- Closes one end of a litter tray that slides out sideways from a scrub deck, and keeps the tray from sliding out by itself.
- Datum: x rearward from the deck's middle, z from the floor.
- The tray is a 1.5 mm stainless channel: floor underside at z = 24, front wall at x = 112 up to z = 56, back wall at x = 168 up to z = 100.
- It rests on a 2 mm shelf with its top at z = 24, from x = 128 rearward. The shelf ends 0.5 mm short of the tray's end.
- Drawn out, the far end must pass through the deck, whose ceiling is at z = 113.
- A rear brush of 50 mm radius turns about x = 52, z = 50.
- The user pulls the tray out by hand: 20 N with wet litter. It can be reached and drawn out at either side of the deck.
- Dirty water and detergent all day. 400 a year.

The latch can be the plate itself. It hangs to z = 20, 4 mm below the shelf's top, so one end at each side of the shelf blocks sliding both ways. The foot that stops a pull is the one at the far end, and lifting the near end leaves it down. So the user lifts one end by a little over 4 mm, pushes it in over the shelf, then goes round and pulls the tray out at the other side. The top edge is at z = 104, so the far end then still passes about 5 mm under the ceiling.

A slot of 30 x 16 mm near the top gives a finger a hold. The front edge rises from z = 60 at the low front wall and slants back to the full height at x = 128. It stays 10 mm clear of the brush.

It is cut from 1.5 mm 304 sheet, the same as the tray, so that the two weld evenly and neither rusts. The corners where hands go are rounded by 4 mm, the feet by 2 mm. Tumbling dulls the edges, and passivation follows the welding.

The part in build123d (millimetres):

```python
"""Tray end. Hangs past the shelf, so that the tray must be lifted before it slides. Drawn flat: y is the height over the floor, and z runs through the sheet."""

from build123d import *

TRAY_T = 1.5
CUT = Mode.SUBTRACT


def polygon(corners):
    """A face through corners (x, y), or (x, y, radius) where they are rounded."""
    face = Face(Wire.make_polygon([c[:2] for c in corners]))
    for c in corners:
        if len(c) > 2:
            face = face.fillet_2d(c[2], [face.vertices().sort_by_distance((*c[:2], 0))[0]])
    return face if face.normal_at().Z > 0 else -face


class Outline(BaseSketchObject):
    """A polygon with rounded corners."""

    def __init__(self, *corners, mode=Mode.ADD):
        super().__init__(polygon(corners), mode=mode)


with BuildPart() as end:
    with BuildSketch():
        Outline((112, 20, 2), (168, 20, 2), (168, 104, 4), (128, 104, 4), (112, 60))
        with Locations((148, 88)):
            SlotOverall(30, 16, mode=CUT)
    extrude(amount=TRAY_T)

result = end.part
```
